Behind a robot joint's motor, this part closes the motor tube, carries the shaft's rear bearing and holds the driver board; distances run back from its front face, in mm. The tube has a 58 bore and a 1.8 wall, ends at 5, and takes M2.5 screws at 2.5 deep (60°, 180°, 300°); the bearing is 20 x 27 x 4, flush in front, with a spring washer 0.5 high behind it pressing with 20 N. The board, 54 across, lies at 12 with three M2 screws (60°, 180°, 300°) and two 2 mm dowels (30°, 210°) on a 48.4 circle, and a code disc 26 across turns before it. A brake solenoid 7 across sits 18.2 from the axis at 90°, with M2 screws 6 to each side, and three sleeved 2.5 leads pass at radius 21.7 (255°, 270°, 285°); 40 are needed yearly.

The code disc reads well only if bearing and board share an axis, so both seats are on one turned piece of 6061, drilled, tapped and anodised.

A 5 mm spigot fits the motor tube and a collar stops on its end. The bearing bore is 27.02 mm: the outer ring must slide, or the washer could not preload it. A 1 mm lip behind holds the washer.

The plate is 5.5 mm thick. Behind it a chamber of 22 mm radius clears the solenoid, which reaches 21.7 mm, and leaves a 5 mm rim for the board's screws and dowels. The dowel holes are reamed 0.02 mm under size, so the dowels stay put when the board comes off. The lead holes are countersunk to spare the sleeves.

The part in CadQuery (millimetres):

```python
"""Large rear housing. Its front face lies at z = -55 and looks to +z; z = 0 is the mouth of the arm's shell that holds the whole joint."""

import math
import cadquery as cq

HOUSING_WALL = 1.8
THIN_BEARING, WAVE_SPRING = 4, 0.5  # width of the 67 series; working height of the spring behind the floating one
SPIGOT = 5
CHAMBER = 12
BOARD_SCREWS = REAR_SCREWS = (60, 180, 300)  # degrees
BOARD_DOWEL, BOARD_DOWEL_PRESS, BOARD_DOWEL_LONG, BOARD_DOWELS = 2, 0.02, 5, (30, 210)  # they centre the board and its sensors on the rear housing; degrees
MOTOR_LEADS, LEAD_SLEEVE = (285, 270, 255), 0.3  # degrees; wall of the sleeve in which each passes the rear housing
BRAKE_AT, BRAKE_BODY, BRAKE_EARS = 18.2, 7, 6  # solenoid's place, diameter and screws
SLIP, CLOSE_FIT = 0.04, 0.02  # off a shaft that is pushed in or bonded; play of a pilot or of a bearing's loose ring
PITCH = {2: 0.4, 2.5: 0.45}

stator = 70 / 2 - 6
body = stator + HOUSING_WALL
shaft, bearing, board = 20 / 2, (27 + CLOSE_FIT) / 2, 54 / 2
rear = -55  # front face of the rear housing
board_at = rear - CHAMBER
board_circle, chamber = board - 2.8, board - 5
lead, lead_at = 1.9, 21.7  # a motor lead of 1 mm2, and where it passes the rear housing

UP, DOWN = (0, 0, 1), (0, 0, -1)


def polar(r, angle, z=0):
    return (r * math.cos(math.radians(angle)), r * math.sin(math.radians(angle)), z)


def turned(points):
    """Revolves corners (radius, z) about z."""
    return cq.Workplane("XZ").polyline(points).close().revolve(360, (0, 0), (0, 1))


def drilled(at, along, d, depth, thread=0, thread_depth=0, sink=0):
    """A hole: its mouth, direction, diameter and the depth of that diameter."""
    mouth = sink / 2 + 0.5 if sink else max(d, thread) / 2
    steps = [(d / 2, (sink - d) / 2)] if sink else [(mouth, thread_depth), (d / 2, thread_depth)] if thread else []
    hole = turned([(0, -0.5), (mouth, -0.5), *steps, (d / 2, depth), (0, depth + 0.3 * d)])
    return hole.val().moved(cq.Plane(origin=at, normal=along).location)


def tapped(at, along, m, depth):
    """A coarse metric thread of that depth, drilled three pitches deeper."""
    return drilled(at, along, m - PITCH[m], depth + 3 * PITCH[m], m, depth)


# From the front: spigot, shoulder and the wall of the encoder chamber.
spigot, shoulder = stator - SLIP / 2, rear - SPIGOT
rear_outside = [
    (spigot - 0.4, rear),
    (spigot, rear - 0.4),
    (spigot, shoulder),
    (body, shoulder),
    (body, shoulder - 2),
    (board, shoulder - 2),
    (board, board_at),
]
rear_chamber = [(chamber + 0.8, board_at), (chamber, board_at + 0.8), (chamber, shoulder - 0.5)]
floor = rear - THIN_BEARING - WAVE_SPRING
rear_seat = [
    (shaft + 2, shoulder - 0.5),
    (shaft + 2, floor),
    (bearing, floor),
    (bearing, rear - 0.3),
    (bearing + 0.3, rear),
]

holes = [tapped(polar(stator, a, rear - SPIGOT / 2), polar(-1, a), 2.5, 4) for a in REAR_SCREWS]
holes += [tapped(polar(board_circle, a, board_at), UP, 2, 4.2) for a in BOARD_SCREWS]
holes += [drilled(polar(board_circle, a, board_at), UP, BOARD_DOWEL - BOARD_DOWEL_PRESS, BOARD_DOWEL_LONG - 0.5) for a in BOARD_DOWELS]
holes += [drilled((0, BRAKE_AT, rear), DOWN, BRAKE_BODY + 0.1, SPIGOT + 1)]
holes += [tapped((s * BRAKE_EARS, BRAKE_AT, rear), DOWN, 2, SPIGOT + 1.5) for s in (1, -1)]
holes += [drilled(polar(lead_at, a, rear), DOWN, lead + 2 * LEAD_SLEEVE, CHAMBER + 1, sink=lead + 1.2) for a in MOTOR_LEADS]

housing = turned(rear_outside + rear_chamber + rear_seat)
result = housing.cut(cq.Workplane("XY").newObject(holes))
```
